- Main frame of an electric rod actuator: it guides the piston and carries everything else. 5,000 a year.
- Datum: front face and rod axis. The rear face is at 389.5 mm.
- Rod cover: 27.97 mm across, from 4.7 to 27.5 mm, held by a DIN 472 28 × 1.2 ring ahead of it.
- Bearing holder: 27.97 mm across, enters 20 mm from the rear.
- Piston: 22.6 mm across, travels between 30 and 367 mm. Two opposite shoes, with flats 22.86 mm apart and arcs of 12.9 mm radius, must stop it turning. It enters from the rear.
- Belt box: four M4 screws on a 25.5 mm square enter the rear face by 8 mm. The customer uses the same pattern in front.
- Underside, 18 mm below the axis: M4 screws in rows 23 mm apart, 3 mm locating pins.
- 4 mm slide-in switches on both sides.
- A motor lies above; stay under 17.5 mm from the axis.
- Load: 115 N along the axis, either way. Indoors, dry.

Feet, switch grooves and screw ribs all run the full length, so I extrude the section in 6063-T6 and saw it to length. The top reaches 16.3 mm above the axis.

The bore is 26 mm with flats 23 mm apart, broached to JS9, which leaves each shoe 0.07 mm. Both ends are bored to 28 mm for cover and holder. A 45-degree ramp ahead of the rear seat leads the shoes onto the flats.

Only the upper ribs are hollow, cored at 3.3 mm for the end threads. The lower ones stay solid, because the six M4 foot threads, 5.5 mm deep, cut into them. A 3 mm hole and a slot locate the underside without fighting over pin spacing.

The thinnest spot is where the ring groove passes the switch grooves: 15.08 − 14.7 = 0.4 mm. It is short, and the thrust is only 115 N, but it must be watched in machining.

CAD program (FreeCAD, mm):

```python
"""Body."""

import math
import FreeCAD as App
import Part
from FreeCAD import Vector

AXIS_Z = 18  # rod and screw, above the feet
STROKE = 300
SPARE = 2
BREAK = 0.3
PITCH = {2: 0.4, 2.5: 0.45, 3: 0.5, 4: 0.7, 5: 0.8, 6: 0.75, 12: 1, 13: 1, 20: 1}
BODY_L = 389.5
TUBE_R, TUBE_AF = 16.3, 32
RIB_R, RIB_BLEND = 3.55, 0.8
MOUNT_SQUARE = 25.5
FOOT_IN, FOOT_OUT, FOOT_R = 8.5, 14.5, 0.8
LIP_X, LIP_TOP, LIP_BOTTOM = 17, -5, -11.4
SWITCH_X, SWITCH_Y, SWITCH_D, SWITCH_MOUTH = 15.1, -8.3, 4.3, 3.2  # takes a 4 mm slide-in auto switch
BORE_D, BORE_AF, BORE_R = 26, 23, 0.8  # broached to JS9; the flats guide the piston
RAMP_D, RAMP_L = 26.2, 1.7  # leads the piston's shoes in from the rear seat
SEAT_D = 28
RING_GROOVE_D = 29.4
RING_GROOVE_W = 1.3
# taps: d, deep, drilled
FRONT_TAP, REAR_TAP = (4, 7, 9), (4, 9.5, 11.5)  # only the upper ribs are hollow: the lower ones take the feet's threads
FOOT_TAP, FOOT_ROWS, FOOT_HOLES_Y = (4, 5.5, 6.6), 23, (15, 77, 372)
DOWEL_D, DOWEL_DEEP, DOWEL_SLOT_L, DOWEL_Y, DOWEL_SLOT_Y = 3, 3, 4, 46, 344  # 3 H9 locating hole and slot
COVER_Y = 4.7
COVER_L = 22.8
BUMPER_L = 6
BUMPER_SUNK = 3.5
BUMPER_OUT = BUMPER_L - BUMPER_SUNK
PISTON_Y = COVER_Y + COVER_L + BUMPER_OUT + SPARE + STROKE
PISTON_L = 33
HOLDER_Y = PISTON_Y + PISTON_L + SPARE + BUMPER_OUT
X, Y, Z = Vector(1, 0, 0), Vector(0, 1, 0), Vector(0, 0, 1)


def square(pitch, y=0):
    """The corners of a square about (0, y)."""
    return [(u * pitch / 2, y + v * pitch / 2) for u, v in ((1, 1), (-1, 1), (-1, -1), (1, -1))]


PORTS = square(MOUNT_SQUARE)
FOOT_HOLES = [(x, y) for y in FOOT_HOLES_Y for x in (-FOOT_ROWS / 2, FOOT_ROWS / 2)]


def both_sides(shape):
    """A shape and its mirror image across the YZ plane."""
    return [shape, shape.mirror(Vector(0, 0, 0), X)]


def bar(width, height):
    """A rectangular bar about Z, as long as the body."""
    return Part.makeBox(width, height, BODY_L, Vector(-width / 2, -height / 2, 0))


def long_edges(shape):
    """The edges that run the whole length of the body."""
    return [e for e in shape.Edges if abs(e.Length - BODY_L) < 1e-4]


def bore(d, z0, z1):
    """A round core about Z."""
    return Part.makeCylinder(d / 2, z1 - z0, Vector(0, 0, z0))


def drilled(d, deep, point, way):
    return Part.makeCylinder(d / 2, deep, point, way)


def tapped(tap, point, way):
    d, deep, drill_deep = tap
    return [drilled(d, deep, point, way), drilled(d - PITCH[d], drill_deep, point, way)]


def guide_section():
    """The body's bore with its two flats."""
    guide = bore(BORE_D, 0, BODY_L).common(bar(BORE_AF, 2 * BORE_D))
    return guide.makeFillet(BORE_R, long_edges(guide))


def body_section():
    """The extrusion."""
    tube = Part.makeCylinder(TUBE_R, BODY_L).common(bar(TUBE_AF, TUBE_AF))
    parts = []
    for x, y in PORTS:
        if x < 0:
            parts += both_sides(Part.makeCylinder(RIB_R, BODY_L, Vector(x, y, 0)))
    side, step = TUBE_AF / 2, LIP_X - TUBE_AF / 2
    flank = [(side, LIP_TOP + step), (LIP_X, LIP_TOP), (LIP_X, LIP_BOTTOM), (side, LIP_BOTTOM - step), (FOOT_OUT, LIP_BOTTOM - step),
             (FOOT_OUT, -AXIS_Z), (FOOT_IN, -AXIS_Z), (FOOT_IN, LIP_TOP + step)]
    outline = Part.makePolygon([Vector(x, y, 0) for x, y in flank + flank[:1]])
    parts += both_sides(Part.Face(outline).extrude(Z * BODY_L))
    section = tube.multiFuse(parts).removeSplitter()

    blends = []
    for e in long_edges(section):
        c = e.CenterOfMass
        if c.y > RIB_R and min(abs(c.x), c.y) > 2 * RIB_R and abs(math.hypot(c.x, c.y) - TUBE_R) < 1e-4:
            blends.append(e)
    section = section.makeFillet(RIB_BLEND, blends)

    feet = []
    for e in long_edges(section):
        c = e.CenterOfMass
        if c.y < 1e-4 - AXIS_Z or abs(abs(c.x) - FOOT_IN) < 1e-4:
            feet.append(e)
    section = section.makeFillet(FOOT_R, feet)

    switch = Part.makeCylinder(SWITCH_D / 2, BODY_L, Vector(SWITCH_X, SWITCH_Y, 0))
    mouth = Part.makeBox(2 * (LIP_X - SWITCH_X), SWITCH_MOUTH, BODY_L, Vector(SWITCH_X, SWITCH_Y - SWITCH_MOUTH / 2, 0))
    for slot in both_sides(switch.fuse(mouth)):
        section = section.cut(slot)
    return section.cut(guide_section())


body = body_section()
body = body.cut(bore(SEAT_D, 0, COVER_Y + COVER_L))
body = body.cut(bore(SEAT_D, HOLDER_Y, BODY_L))
rims = [e for e in body.Edges
        if isinstance(e.Curve, Part.Circle) and abs(e.Curve.Radius - SEAT_D / 2) < 1e-4
        and min(abs(e.Curve.Center.z), abs(e.Curve.Center.z - BODY_L)) < 1e-4]
body = body.makeChamfer(BREAK, rims)
body = body.cut(Part.makeCone(RAMP_D / 2 - RAMP_L, RAMP_D / 2, RAMP_L, Vector(0, 0, HOLDER_Y - RAMP_L)))
body = body.cut(bore(RING_GROOVE_D, COVER_Y - RING_GROOVE_W, COVER_Y))

holes = []
for x, y in PORTS:
    front, rear = Vector(x, y, 0), Vector(x, y, BODY_L)
    if y > 0:
        holes.append(drilled(FRONT_TAP[0] - PITCH[FRONT_TAP[0]], BODY_L, front, Z))
        holes.append(drilled(FRONT_TAP[0], FRONT_TAP[1], front, Z))
        holes.append(drilled(REAR_TAP[0], REAR_TAP[1], rear, -Z))
    else:
        holes += tapped(FRONT_TAP, front, Z)
        holes += tapped(REAR_TAP, rear, -Z)
for x, y in FOOT_HOLES:
    holes += tapped(FOOT_TAP, Vector(x, -AXIS_Z, y), Y)
holes.append(drilled(DOWEL_D, DOWEL_DEEP, Vector(FOOT_ROWS / 2, -AXIS_Z, DOWEL_Y), Y))

middle = Vector(FOOT_ROWS / 2, -AXIS_Z, DOWEL_SLOT_Y)
r, half = DOWEL_D / 2, (DOWEL_SLOT_L - DOWEL_D) / 2
p1, p2 = middle + Vector(r, 0, -half), middle + Vector(r, 0, half)
p3, p4 = middle + Vector(-r, 0, half), middle + Vector(-r, 0, -half)
slot = Part.Wire([
    Part.LineSegment(p1, p2).toShape(),
    Part.Arc(p2, middle + Vector(0, 0, half + r), p3).toShape(),
    Part.LineSegment(p3, p4).toShape(),
    Part.Arc(p4, middle + Vector(0, 0, -half - r), p1).toShape(),
])
holes.append(Part.Face(slot).extrude(Y * DOWEL_DEEP))

for hole in holes:
    body = body.cut(hole)

result = body.removeSplitter()
Part.show(result)
```
